Pairs of identical discs form the wheels that roll inside a robot's track. All sizes are in mm, radii from the wheel's axis.

- Track: its rolling face lies 23 from the axis. Guide horns on it run between the two discs and reach 4.1 inside the rim on a straight run, and 4.4 where the track bends round a wheel.
- Bearing: one for each disc, 8 outside and 3 wide, with a 9.2 flange 0.6 thick on the wheel's outer side. It must stay in place without glue.
- Spacers: three, hexagonal, 17 long with M3 threads, on an 8.5 radius at 120°.
- The two bearings share one 4 mm axle, so the discs must go together in a repeatable position.
- Load: 74 N on a wheel, at worst all on one disc, and 30 N sideways at the rim in turns.
- The whole vehicle is lifted by hand, and it has 18 wheels, so low mass counts.
- Dry indoor use. 72,000 a year.

72,000 flat discs a year call for stamping. I use 2 mm 5052-H32, tumbled and anodised. The disc is 46 mm across, as the track's rolling face requires.

A punched hole is too rough for a bearing, so the centre is pierced small and then, after anodising, reamed to 7.99 mm. A 0.01 mm coat put on later would narrow the seat by nearly as much, and almost double the interference. Reamed last, the seat gives the 8 mm bearing a light press fit, and its flange stops it against the face and takes the side load. A 0.3 mm chamfer leads it in.

The M3 screws pass through 3.4 mm holes, which leave 2.8 mm of metal to the bearing seat. Three curved windows between radii 11 and 18.5 mm take out about a quarter of the area. They leave a 4.5 mm rim and three spokes, each about 10 mm wide at its narrowest. The screw holes lie in line with the spokes.

One spoke has a 2.5 mm hole. With these holes in line, each pair goes together the same way round, and the axle then aligns the bearings before the screws are tightened.

CAD program (CadQuery, mm):

```python
"""Wheel disc."""

import math
import cadquery as cq

SHEET = 2
M3_CLEAR = 3.4
WHEEL_D = 46
WHEEL_BOLT_R = 8.5
WINDOW_R, WINDOW_ANGLE, WINDOW_FILLET = (11, 18.5), 70, 1
MARK_D, MARK_R = 2.5, 16.5
BEARING_D = 8
SEAT_D = BEARING_D - 0.01
SEAT_CHAMFER = 0.3


def polar(radius, degrees):
    return radius * math.cos(math.radians(degrees)), radius * math.sin(math.radians(degrees))


def disc_openings(bolt_r):
    """Three windows, three screw holes and the hole that lines up a pair of discs."""
    inner, outer = WINDOW_R
    start, end = 60 - WINDOW_ANGLE / 2, 60 + WINDOW_ANGLE / 2
    window = (
        cq.Workplane("XY")
        .moveTo(*polar(inner, start))
        .lineTo(*polar(outer, start))
        .threePointArc(polar(outer, 60), polar(outer, end))
        .lineTo(*polar(inner, end))
        .threePointArc(polar(inner, 60), polar(inner, start))
        .close()
        .extrude(SHEET)
        .edges("|Z")
        .fillet(WINDOW_FILLET)
    )
    openings = (
        cq.Workplane("XY")
        .polarArray(bolt_r, 0, 360, 3)
        .circle(M3_CLEAR / 2)
        .extrude(SHEET)
        .union(cq.Workplane("XY").center(MARK_R, 0).circle(MARK_D / 2).extrude(SHEET))
    )
    for angle in (0, 120, 240):
        openings = openings.union(window.rotate((0, 0, 0), (0, 0, 1), angle))
    return openings


disc = (
    cq.Workplane("XY")
    .circle(WHEEL_D / 2)
    .extrude(SHEET)
    .cut(disc_openings(WHEEL_BOLT_R))
    .faces(">Z")
    .workplane(origin=(0, 0, SHEET))  # reamed press seat of an MF84ZZ
    .cskHole(SEAT_D, SEAT_D + 2 * SEAT_CHAMFER, 90)
)

result = disc
```
